- Stops a needle cage from walking off the eccentric throw of a small crank.
- Crank journal: 12 mm, the datum axis. The throw is 18 mm across and stands 1.8 mm off that axis; its end face is the seat.
- Needles run between 18 and 24 mm diameters about the throw's axis and rub lightly against this part.
- On the other side a tapered bearing's cone, 21.6 mm across at its back, is pressed up and clamps it.
- The crank turns inside a 32 mm bore. The cone's back lies 1.5 mm inside it.
- Thickness error shifts the bearing, so both faces must be flat and parallel.
- Greased, up to 3,600 rpm. Yearly need: 18,000.

The far side of the needle row lies between 10.8 and 13.8 mm from the journal's axis, because the throw is offset. A washer 26 mm across reaches 13 mm and so covers most of the rollers even there. It still clears the 32 mm bore by 3 mm all round.

A plain ring centred on the journal needs no angular position. Its 12.2 mm hole slips over the 12 mm journal, and the bearing cone clamps it against the throw.

Stamping from hardened spring-steel strip suits 18,000 pieces a year. The strip brings its hardness, flatness and 1.2 mm thickness with it, so nothing is heat treated or ground afterwards. Tumbling takes off the burr that would otherwise scrape the cage.

The model, in CadQuery:

```python
"""Crank washer."""

import cadquery as cq

JOURNAL_D = 12
WASHER_D, WASHER_ID, WASHER_T = 26, JOURNAL_D + 0.2, 1.2

result = (
    cq.Workplane("XY")
    .circle(WASHER_D / 2)
    .circle(WASHER_ID / 2)
    .extrude(WASHER_T)
)
```
